A linear stage has an open channel along its top, 84 mm wide, which must stay shut against falling chips while a carriage travels along it. Your part is the strip that covers it.

Measure x from the stage's front face and y from the middle. The strip lies in a seat 101 wide and 0.4 deep, over magnetic strips 5 wide at y ±46. M3 screws clamp it at x 7.5 and 731, y ±40; its ends must stay between x 0 and 736. Inside the carriage it is lifted 10.3 mm: up through two opposite bends of radius 55 and 25° each, level for 60, and down the same way. This wave runs along it at up to 500 mm/s, about 16 million passes in its life. It must not take a set. We build 500 stages a year.

The strip has to be magnetic, rustproof and springy enough to flatten after every pass. Hard-rolled 301 stainless is all three. I cut it flat from strip and form nothing: the wave is purely elastic.

Thickness decides the stress. So wide a strip can't curl across its width, which adds the factor 1 / (1 − 0.3²). At 0.15 mm and radius 55 it is 193,000 × 0.15 / (2 × 55 × 0.91) = 289 MPa, reversed at each pair of bends; at 0.3 mm it would double. The life of 16 million passes still needs a test.

A width of 100 mm laps the channel by 8 mm a side and leaves 0.5 mm to each edge of the seat. The ends lie at x 1 and 735.5. The wave uses up 3 mm more than the straight distance, so the flat length is about 737.5 mm. The clamp holes are 4 mm for M3 screws, which lets the strip settle before it is clamped.

CAD program (CadQuery, mm):

```python
"""Band. Flat when free; drawn sprung into its wave inside the carriage, with the underside of its flat runs at z = 0."""

import math
import cadquery as cq

SIDES = (-1, 1)
FRONT_L = 36
BASE_L = 690
BASE_X = FRONT_L
REAR_X = BASE_X + BASE_L
MID_X = BASE_X + BASE_L / 2
CARRIAGE_X = MID_X + 210
BAND_W = 100
BAND_T = 0.15
BAND_R, BAND_ANGLE, CREST_L = 55, 25, 60  # its wave inside the carriage
BAND_RAMP = 2 * BAND_R * math.sin(math.radians(BAND_ANGLE))
REAR_CLAMP_L = 10
CLAMP_SCREW_Y = 40
FRONT_CLAMP_SCREW_X = 7.5
REAR_CLAMP_SCREW_X = 5
BAND_FROM, BAND_TO, BAND_HOLE = 1, REAR_X + REAR_CLAMP_L - 0.5, 4
BAND_HOLES = [(x, s * CLAMP_SCREW_Y) for x in (FRONT_CLAMP_SCREW_X, REAR_X + REAR_CLAMP_SCREW_X) for s in SIDES]
BAND_FOOT = CARRIAGE_X - CREST_L / 2 - BAND_RAMP
BAND_REAR_FOOT = CARRIAGE_X + CREST_L / 2 + BAND_RAMP

# run and rise of the bends, on the outside and the inside of the band
run, rise = math.sin(math.radians(BAND_ANGLE)), 1 - math.cos(math.radians(BAND_ANGLE))
out_x, out_z = (BAND_R + BAND_T / 2) * run, (BAND_R + BAND_T / 2) * rise
in_x, in_z = (BAND_R - BAND_T / 2) * run, (BAND_R - BAND_T / 2) * rise

band = (
    cq.Workplane("XZ")
    # underside, front to rear
    .moveTo(BAND_FROM, 0)
    .lineTo(BAND_FOOT, 0)
    .tangentArcPoint((out_x, out_z))
    .tangentArcPoint((in_x, in_z))
    .line(CREST_L, 0)
    .tangentArcPoint((in_x, -in_z))
    .tangentArcPoint((out_x, -out_z))
    .lineTo(BAND_TO, 0)
    # top, rear to front
    .lineTo(BAND_TO, BAND_T)
    .lineTo(BAND_REAR_FOOT, BAND_T)
    .tangentArcPoint((-in_x, in_z))
    .tangentArcPoint((-out_x, out_z))
    .line(-CREST_L, 0)
    .tangentArcPoint((-out_x, -out_z))
    .tangentArcPoint((-in_x, -in_z))
    .lineTo(BAND_FROM, BAND_T)
    .close()
    .extrude(BAND_W / 2, both=True)
)
holes = cq.Workplane("XY").pushPoints(BAND_HOLES).circle(BAND_HOLE / 2).extrude(1, both=True)

result = band.cut(holes)
```
